Each drone has eight arms, so this is 1,200 a year. The part carries a motor out from a folding joint and hides its wiring.

Measure from the joint's shoulder, where the part butts. A 45 mm long spigot goes inside it, turned to suit your bore and bonded; it has M4 threads on both sides and 3 mm pins above and below, all 34.8 mm out. At the far end a clamp with a 32.05 mm bore covers 493 to 516 mm, with an M4 anti-twist screw from below and a 3 mm pin from the right, both at 504.5 mm. A locking collar with a 32.4 mm bore slides along the outside. A connector 15.6 × 8.4 mm must pass through.

The motor's axis is at 531 mm. It pulls up with 74 N and twists back with 2.2 N m. Learners will knock it about in rain and mud.

The clamp and the sliding collar ask for a smooth round outside of 32 mm, so this is drawn tube, faced on a lathe to 516 mm and then drilled. Square ends matter, because the inner one butts on the joint's shoulder.

The weakest section is at the inner holes, 496 mm from the motor. With the upright pins' holes taken off, the section modulus is 916 mm³ for a 1.5 mm wall: 74 × 496 / 916 = 40 MPa. The tip rises about 3 mm at full thrust. 7075 yields near 500 MPa, so there is a large reserve for knocks and tip-overs. The 29 mm bore passes the connector easily.

The screw holes at the inner end are level, near the neutral axis for lift, and 4.5 mm wide. The 3 mm pin holes fit closely and set the motor upright. At the outer end only one wall is drilled for each.

CAD program (FreeCAD, mm):

```python
"""Arm tube."""

import FreeCAD as App
import Part
from FreeCAD import Vector

MOTOR_R = 815
LEFT = Vector(0, 1, 0)
RIGHT = Vector(0, -1, 0)
UP = Vector(0, 0, 1)
DOWN = Vector(0, 0, -1)
CLEAR = {3: 3.4, 4: 4.5, 5: 5.5, 6: 6.6}  # ISO 273 medium
CLOCK_PIN = (3, 5)  # spring pins clock each round joint of an arm without play, so that its motor stands upright
TUBE_D, TUBE_WALL = 32, 1.5
HINGE_R = 272
KNUCKLE_L = 12
LIP_L = 5
COLLAR_TRAVEL, STOP_HEAD_D = 26, 7.6  # six turns off its thread, then along the tube to the screw heads
COLLAR_END = KNUCKLE_L + LIP_L
TUBE_SCREW_X = COLLAR_END + COLLAR_TRAVEL + STOP_HEAD_D / 2
CLAMP_FROM = -38
CLAMP_TO = -15
TWIST_X = (CLAMP_FROM + CLAMP_TO) / 2
TUBE_L = MOTOR_R + CLAMP_TO - HINGE_R - KNUCKLE_L


def drill(shape, at, out, d, depth):
    # the drill runs 1 mm past both ends
    return shape.cut(Part.makeCylinder(d / 2, depth + 2, at + out, out * -1))


def tube(d, wall, length):
    """Cut tube along x from the origin."""
    axis = Vector(1, 0, 0)
    outside = Part.makeCylinder(d / 2, length, Vector(0, 0, 0), axis)
    bore = Part.makeCylinder(d / 2 - wall, length, Vector(0, 0, 0), axis)
    return outside.cut(bore)


TUBE_HOLES = (TUBE_SCREW_X - KNUCKLE_L, TUBE_L + TWIST_X - CLAMP_TO)  # at the knuckle, at the motor mount

r, (inner, outer) = TUBE_D / 2, TUBE_HOLES
arm = tube(TUBE_D, TUBE_WALL, TUBE_L)
arm = drill(arm, Vector(inner, r, 0), LEFT, CLEAR[4], TUBE_D)
arm = drill(arm, Vector(inner, 0, r), UP, CLOCK_PIN[0], TUBE_D)
arm = drill(arm, Vector(outer, 0, -r), DOWN, CLEAR[4], r)
arm = drill(arm, Vector(outer, -r, 0), RIGHT, CLOCK_PIN[0], r)

result = arm
Part.show(result)
```
